This part holds and insulates three spring contacts inside the female end of a 250 V, 16 A cord. Take x from the mating face, y across and z up.

Blades of 6 x 2 mm, flat side level, enter at y, z = (0, 4), (-6.5, -4) and (6.5, -4), up to 1 mm out of line. Behind each, a contact's arms start at x = 6.8, are 5 mm wide and need 2.5 mm above and below the middle. Its box runs from x = 19.5 to 24, is 4 mm high, and reaches 5 mm to one side of the middle and 2.5 to the other. The long side faces inward on the lower two and towards -y on the top one. Contacts load from behind; blades push and pull each with up to 17 N.

A lid closes the rear at x = 24, located by two pegs of 3.4 x 4.8 mm, 1.5 long, at (±8.2, 3.7). Soft plastic is then moulded round the outside at about 10 MPa, within a 28 x 20 mm nose up to x = 21 and a 31 x 23 mm grip behind it, and must stay on when pulled with 50 N. Parts run at up to 70 °C. We need 300,000 a year.

The carrier has to stay stiff under melt, insulate at 70 °C and hold three contacts in place. Injection-moulded PBT with 30 per cent glass, in a self-extinguishing grade, does that, and every cell opens to the rear for a straight pull with 0.6 degrees of draft.

Each cell has a ledge at x = 19.5 that stops the contact's box when a blade is drawn out. The cell's walls stand about 0.2 mm beyond the spread arms, so a crooked blade can't overbend them. Walls over the cells are about 2 mm, and 2.8 mm remains between the lower two. Corings even out the plastic, and the upper pair takes the lid's pegs.

The slots flare by 0.8 mm to catch a blade that is out of line. Round each, a collar runs forward to the mating face and seats on the mould's steel, so melt can't enter there. A rim 0.8 mm proud at the rear gives the soft cover something to lock round.

The model, in FreeCAD:

```python
"""Contact carrier."""

import math
import FreeCAD as App
import Part
from FreeCAD import Vector

POLE_PITCH, EARTH_OFFSET = 13, 8
SLOT_W, EARTH_SLOT_W, SLOT_H = 6.5, 7, 2.5
FLARE, FLARE_L = 0.8, 1.2  # a slot's lead-in; with a blade's taper it finds the blade from 1.3 aside
POLES = [(0, EARTH_OFFSET / 2), (-POLE_PITCH / 2, -EARTH_OFFSET / 2), (POLE_PITCH / 2, -EARTH_OFFSET / 2)]  # y, z of earth, line, neutral
DRAFT = 0.6
STRIP = 0.8
CHANNEL_W = 2.4
ARM_W = 5
BACK = 5
BOX_FRONT = 19.5
BOX_H = BACK + ARM_W / 2
TROUGH_T = CHANNEL_W + 2 * STRIP
CONTACT_SIDES = [1, -1, 1]  # the way in y that each trough opens
RIM_W = 0.8
RIM_X = 22.5
SEAT_X = 24
SEAT_R = 2
POCKET_R = 0.6
CONNECTOR_SEAT = (25, 17.6)
CARRIER_X, COLLAR_T, POCKET_X = 2, 0.6, 4  # a collar round each slot comes through the PVC face
CELL = (7.5, 5.7, 1.5)
CORINGS = [((8.2, 3.7), (3.6, 5, 1.5)), ((3.5, -4), (4.2, 3, 1.2))]  # place and size, on each side; the first takes a peg of the cap
PLAY = 0.05


def lean(length, angle=DRAFT):
    return length * math.tan(math.radians(angle))


def rectangle(w, h, x, y, z):
    corners = [(1, 1), (-1, 1), (-1, -1), (1, -1), (1, 1)]
    return Part.makePolygon([Vector(x, y + i * w / 2, z + j * h / 2) for i, j in corners])


def rounded(w, h, r, x, y=0, z=0):
    """A rounded rectangle."""
    arcs = []
    for turn, (i, j) in enumerate([(1, 1), (-1, 1), (-1, -1), (1, -1)]):
        centre = Vector(x, y + i * (w / 2 - r), z + j * (h / 2 - r))
        angles = [math.radians(90 * turn + a) for a in (0, 45, 90)]
        arcs.append(Part.Arc(*[centre + Vector(0, r * math.cos(a), r * math.sin(a)) for a in angles]))
    edges = []
    for arc, following in zip(arcs, arcs[1:] + arcs[:1]):
        edges.append(arc.toShape())
        edges.append(Part.LineSegment(arc.EndPoint, following.StartPoint).toShape())
    return Part.Wire(edges)


def tapered(wide_x, narrow_x, w, h, r, y=0, z=0):
    """A loft along the axis: w by h at wide_x, less the draft at narrow_x."""
    less = 2 * lean(wide_x - narrow_x)
    return Part.makeLoft(
        [rounded(w - less, h - less, r, narrow_x, y, z), rounded(w, h, r, wide_x, y, z)],
        True,
    )


def carrier_block(front, rear, seat):
    outline = rounded(seat[0] + 2 * RIM_W, seat[1] + 2 * RIM_W, SEAT_R + RIM_W, RIM_X)
    rim = Part.Face(outline).extrude(Vector(rear - RIM_X, 0, 0))
    return tapered(RIM_X, front, *seat, SEAT_R).fuse(rim)


def slots():
    """The three flared entry slots of the C19 face."""
    return [
        Part.makeLoft(
            [
                rectangle(width + 2 * FLARE, SLOT_H + 2 * FLARE, 0, y, z),
                rectangle(width, SLOT_H, FLARE_L, y, z),
                rectangle(width, SLOT_H, POCKET_X, y, z),
            ],
            True,
            True,
        )
        for (y, z), width in zip(POLES, (EARTH_SLOT_W, SLOT_W, SLOT_W))
    ]


def contact_carrier_outside(rear=SEAT_X):
    """Its three collars lie flush in the face, so they seat on the mould's steel and the melt presses them home."""
    w = EARTH_SLOT_W + 2 * (FLARE + COLLAR_T)
    h = SLOT_H + 2 * (FLARE + COLLAR_T)
    collars = [
        Part.Face(rounded(w, h, COLLAR_T, 0, y, z)).extrude(Vector(CARRIER_X, 0, 0))
        for y, z in POLES
    ]
    return carrier_block(CARRIER_X, rear, CONNECTOR_SEAT).multiFuse(collars)


def carrier_pockets():
    """A cell for each contact, with a ledge for its box, and corings that even out the walls, of which the upper two take the lid's pegs; all are open at the rear."""
    box = (BOX_H + 4 * PLAY, TROUGH_T + 4 * PLAY, POCKET_R)
    pockets = []
    for (y, z), side in zip(POLES, CONTACT_SIDES):
        pockets.append(tapered(SEAT_X, POCKET_X, *CELL, y, z))
        pockets.append(tapered(SEAT_X, BOX_FRONT, *box, y + side * (BOX_H / 2 - BACK), z))
    for (y, z), size in CORINGS:
        for side in 1, -1:
            pockets.append(tapered(SEAT_X, POCKET_X, *size, side * y, z))
    return pockets


part = contact_carrier_outside()
for opening in carrier_pockets() + slots():
    part = part.cut(opening)

result = part.removeSplitter()
Part.show(result)
```
